The ring-shaped rotor of a torque motor has to be carried on a bearing-mounted shaft. Distances run outward from the end face of the bearing's inner ring.
- Shaft 46 mm, with a 6 x 6 x 14 key, round-ended, its middle at 8 and 2.5 proud. Its M45 thread starts at 25.5.
- The part also passes a lock nut's clamping force to the inner ring, within 56 mm diameter. The nut is 60 across and needs a face at 25.
- A fixed clamp ring, bore 66, outside 94, surrounds the shaft up to 4.
- Rotor: bore 84, from 7 to 31, bonded on.
- A ring 66 x 94 must also clamp the rotor's outer end, with four M4 on radius 38.
- Peak torque 22 N m, reversing.
- Low inertia; 40 a year.

Torque, clamping force and rotor position all pass through this one ring. It is turned from 7075, light but strong enough for the key. 22 N m at a radius of 23 mm is 960 N. On the key's 8 mm of straight flank, 2.5 high, that is 48 MPa. The keyway is broached right through.

A nose 56 mm across reaches through the fixed clamp ring to the bearing. At 5 the hub widens, 1 mm clear of that ring, to a 90 mm shoulder that stops the rotor at 7. The seat is 83.94, which leaves room for a film of adhesive.

The seat ends at 30.3, 0.7 short of the rotor. The ring screwed on the end therefore bears on the rotor and not on the hub. A recess of 68 mm brings the nut's face down to 25, and the 8 mm rim round it holds the four M4 threads.

The model, in build123d:

```python
"""Rotor hub. Z runs outward, and the end face of the bearing's inner ring lies at z = 27, not at 0."""

import math
from dataclasses import dataclass
from build123d import *

PITCH = {2: 0.4, 3: 0.5, 4: 0.7, 5: 0.8, 6: 1.0, 8: 1.25, 10: 1.5}
POINT = 0.3  # height of a drill's point, in diameters
LEAD = 0.5  # lead-in chamfer of every bore and spigot
EASY = 0.1  # half of it is added to the bore's diameter, so that the hub slides onto its shaft


@dataclass(frozen=True)
class Holes:
    """Like holes in one face, whose z points out of the metal."""

    face: Plane
    at: list
    d: float
    depth: float
    blind: bool = False
    pitch: float = 0  # tapped
    reamed: bool = False
    counterbore: tuple = (0, 0)  # diameter, depth
    countersink: float = 0

    @property
    def drill_d(self):
        return round(self.d - self.pitch + 0.01, 1)

    @property
    def drill_depth(self):
        return self.depth + 3 * self.pitch * self.blind

    @property
    def seats(self):
        """Where the screws' heads bear."""
        return [self.face.location * Pos(u, v, -self.counterbore[1]) for u, v in self.at]


def tapped(face, at, size, depth, blind=True):
    return Holes(face, at, size, depth, blind, PITCH[size])


def top(z):
    return Plane.XY.offset(z)


def polar(r, angle):
    return r * math.cos(math.radians(angle)), r * math.sin(math.radians(angle))


def circle_of(count, r, start=0):
    return [polar(r, start + 360 * k / count) for k in range(count)]


def outline(points):
    """A polygon; a third number rounds that corner."""
    with BuildSketch() as sketch:
        with BuildLine():
            Polyline(*[p[:2] for p in points], close=True)
        make_face()
        for x, y, radius in (p for p in points if len(p) > 2):
            fillet(sketch.vertices().sort_by_distance((x, y, 0))[0], radius)
    face = sketch.face()
    return face if face.normal_at().Z > 0 else -face


def chamfered(profile):
    """The corners (r, z) of a turned profile; a third number chamfers that corner."""
    points = []
    for before, here, after in zip(profile[-1:] + profile, profile, profile[1:] + profile[:1]):
        corner = Vector(here[:2])
        cuts = [corner + (Vector(p[:2]) - corner).normalized() * here[2] for p in (before, after)] if len(here) > 2 else [corner]
        points += [(p.X, p.Y) for p in cuts]
    return points


def turn(profile):
    """Revolves a profile about z, in the piece that is being built."""
    revolve(Plane.XZ * outline(chamfered(profile)), Axis.Z)


def cut(face, sketch, depth):
    """Sinks a sketch into a face of the piece that is being built."""
    extrude(face * sketch, depth, dir=-face.z_dir, mode=Mode.SUBTRACT)


def drill(*patterns):
    """Sinks holes into the piece that is being built; threads are plain, at their major diameter."""
    for holes in patterns:
        r, core = holes.d / 2, holes.drill_d / 2
        profile = [(0, 0), (r, 0), (r, -holes.depth)]
        if holes.countersink:
            profile[1:2] = [(holes.countersink / 2, 0), (r, r - holes.countersink / 2)]
        if holes.counterbore[0]:
            d, depth = holes.counterbore
            profile[1:2] = [(d / 2, 0), (d / 2, -depth), (r, -depth)]
        if holes.blind and holes.pitch:
            profile += [(core, -holes.depth), (core, -holes.drill_depth)]
        profile.append((0, -holes.drill_depth - POINT * holes.drill_d * holes.blind))
        with Locations(*[holes.face.location * Pos(u, v) for u, v in holes.at]):
            add(Solid.revolve(Plane.XZ * outline(profile), 360, Axis.Z), mode=Mode.SUBTRACT)


BEARING_WIDE = 12
CARTRIDGE_LIP = 3
CARTRIDGE_END = CARTRIDGE_LIP + 2 * BEARING_WIDE
SHOULDER_D = 56
RING_THICK = 4
NIP = 0.7
HUB_BORE = 46
KEY_WIDE = 6
KEYWAY_TO = 25.8
TILT_ROTOR_BORE = 84
TILT_STACK_Z = 34
TILT_STACK = 24
BOND = 0.06
TILT_STACK_END = TILT_STACK_Z + TILT_STACK
DRIVE_NUT_Z, HUB_RECESS_D, LOCK_R = 52, 68, 38  # the nut's face, the recess round the nut, and the radius of the end ring's screws
LOCK_SCREWS = circle_of(4, LOCK_R, 45)
HUB_WEB, HUB_END, KEYED_R = CARTRIDGE_END + RING_THICK + 1, TILT_STACK_END - NIP, (HUB_BORE + EASY / 2) / 2
ROTOR_HUB = [
    (KEYED_R, CARTRIDGE_END, LEAD), (SHOULDER_D / 2, CARTRIDGE_END), (SHOULDER_D / 2, HUB_WEB),
    (TILT_ROTOR_BORE / 2 + 3, HUB_WEB), (TILT_ROTOR_BORE / 2 + 3, TILT_STACK_Z), ((TILT_ROTOR_BORE - BOND) / 2, TILT_STACK_Z),
    ((TILT_ROTOR_BORE - BOND) / 2, HUB_END, LEAD), (HUB_RECESS_D / 2, HUB_END), (HUB_RECESS_D / 2, DRIVE_NUT_Z), (KEYED_R, DRIVE_NUT_Z, LEAD),
]
ROTOR_HUB_HOLES = [tapped(top(HUB_END), LOCK_SCREWS, 4, 10)]
profile = ROTOR_HUB
start = CARTRIDGE_END
stop = DRIVE_NUT_Z
holes = ROTOR_HUB_HOLES

with BuildPart() as hub:
    turn(profile)
    cut(top(stop), outline([(0, -KEY_WIDE / 2), (KEYWAY_TO, -KEY_WIDE / 2), (KEYWAY_TO, KEY_WIDE / 2), (0, KEY_WIDE / 2)]), stop - start)
    drill(*holes)

result = hub.part
```
